- Frames and clamps the window of a rover's nose camera. Datum: the pod's front face, z = 0, forward positive; x across, y up, from the pod's centre.
- Pod: opening 106 x 32 with 10 corners. A 1.5 cord seal lies 2.2 outside its edge and must be pressed flat.
- M3 screws at (±63, ±13) and (±41, ±23).
- Window: polycarbonate, 104 x 33 x 2, corners 10, bedded in silicone.
- Camera: front at z = -2; lenses 7 across at y = -1.5, x from -28 to 26. Keep 50 degrees clear above and below straight ahead.
- A lamp box lies above y = 22 for |x| < 32.
- Grit, rain, and knocks on the nose.
- Three a year.

An odd outline with eight screw eyes, needed three times a year, suits printing in PA12, but PA12 is too soft to hold the seal down, as worked out below. So the bezel is milled from aluminium 6061, and weighs 36 g instead of 13 g.

The plate is 6 mm thick. From behind, a recess 2.1 deep takes the window with 0.4 mm of silicone round its edge. The window rests on a ledge that overlaps it by 3 mm at the ends and 2.5 mm above and below. The back face outside the recess is flat, covers the seal and keeps it pressed, which in PA12 it wouldn't do along the top and bottom. The groove is 1.15 deep, so the cord must be squeezed by 0.35 mm, and nitrile of 70 Shore A then pushes back with about 1.2 N/mm. Each long side spans 82 mm between screws, with a second moment of area of 84 mm4. In PA12, even with rigidly held ends, it would bow 1.2 x 82^4 / (384 x 1700 x 84) = 1.0 mm, so it would lift until the cord in the middle was barely squeezed, and rain could get in. In aluminium, at 69,000 MPa, it bows about 0.02 mm. With hinged ends it would bow five times as much, 0.12 mm, which still leaves 0.23 mm of squeeze.

The opening is 98 x 28, with a 2.5 mm chamfer in front. The lower side is the tight one: from the lens's edge at y = -5 to the chamfer's outer edge at -16.5, over 8 mm of depth, the view is clear to 55 degrees.

The outline stays within y = ±21 except at the screw eyes, 9 across, so it passes under the lamp box. Where the eyes meet the sides, a radius of 1.5 mm lets a 3 mm cutter in. Beside the lamp box these radii end at x = ±35, 3 mm clear of it. Counterbores 1 mm deep give each screw head a flat seat.

The model, in FreeCAD:

```python
"""Bezel, milled from aluminium 6061."""

import math

import FreeCAD as App
import Part
from FreeCAD import Vector

CLEAR = {2: 2.4, 2.5: 2.9, 3: 3.4, 4: 4.5, 5: 5.5, 6: 6.6, 8: 9}
BEZEL_T = 6
EYE_CORNER = 1.5  # lets a 3 mm cutter in where a screw eye meets a side
POD_TOP = (41, 21)
POD_SIDE = (63, 13)
POD_BOSS_D = 9
POD_TOP_BOSS, POD_ROOM, POD_PANE, BEZEL_OPENING = 23, (106, 32, 10), (104, 33, 2), (98, 28, 10)
SIDES = (1, -1)
POD_SCREWS = [(s * POD_SIDE[0], t * POD_SIDE[1]) for s in SIDES for t in SIDES]
BEZEL_SCREWS = [(s * POD_TOP[0], t * POD_TOP_BOSS) for s in SIDES for t in SIDES]


def upright_edges(shape):
    return [e for e in shape.Edges if abs(e.tangentAt(e.FirstParameter).z) > 0.999]


def rounded_block(length, width, radius, height):
    block = Part.makeBox(length, width, height, Vector(-length / 2, -width / 2, 0))
    return block.makeFillet(radius, upright_edges(block))


def pod_outline(bosses, height):
    (top_x, top_y), (side_x, side_y) = POD_TOP, POD_SIDE
    half = [(top_x + 3, -top_y), (side_x, -side_y), (side_x, side_y), (top_x + 3, top_y)]
    points = [Vector(x, y, 0) for x, y in half + [(-x, -y) for x, y in half]]
    plate = Part.Face(Part.makePolygon(points + points[:1])).extrude(Vector(0, 0, height))
    eyes = []
    for x, y in bosses:
        eye = Part.makeCylinder(POD_BOSS_D / 2, height, Vector(x, y, 0))
        # the seam faces into the plate, so that the outer wall stays whole
        inward = math.degrees(math.atan2(-math.copysign(1, y), -math.copysign(1, x)))
        eye.rotate(Vector(x, y, 0), Vector(0, 0, 1), inward)
        eyes.append(eye)
    return plate.multiFuse(eyes).removeSplitter()


bezel = pod_outline(POD_SCREWS + BEZEL_SCREWS, BEZEL_T)
bezel = bezel.makeFillet(EYE_CORNER, upright_edges(bezel))

bezel = bezel.cut(rounded_block(*BEZEL_OPENING, BEZEL_T))
opening_rim = [
    e for e in bezel.Edges
    if e.CenterOfMass.z > BEZEL_T - 0.01
    and abs(e.CenterOfMass.x) < BEZEL_OPENING[0] / 2 + 0.01
    and abs(e.CenterOfMass.y) < BEZEL_OPENING[1] / 2 + 0.01
]
bezel = bezel.makeChamfer(2.5, opening_rim)

bezel = bezel.cut(
    rounded_block(POD_PANE[0] + 0.8, POD_PANE[1] + 0.8, POD_ROOM[2] + 0.4, POD_PANE[2] + 0.1)
)

holes = []
for x, y in POD_SCREWS + BEZEL_SCREWS:
    holes.append(Part.makeCylinder(CLEAR[3] / 2, BEZEL_T + 2, Vector(x, y, -1)))
    holes.append(Part.makeCylinder(3.1, 2, Vector(x, y, BEZEL_T - 1)))
for hole in holes:
    bezel = bezel.cut(hole)

result = bezel
Part.show(result)
```
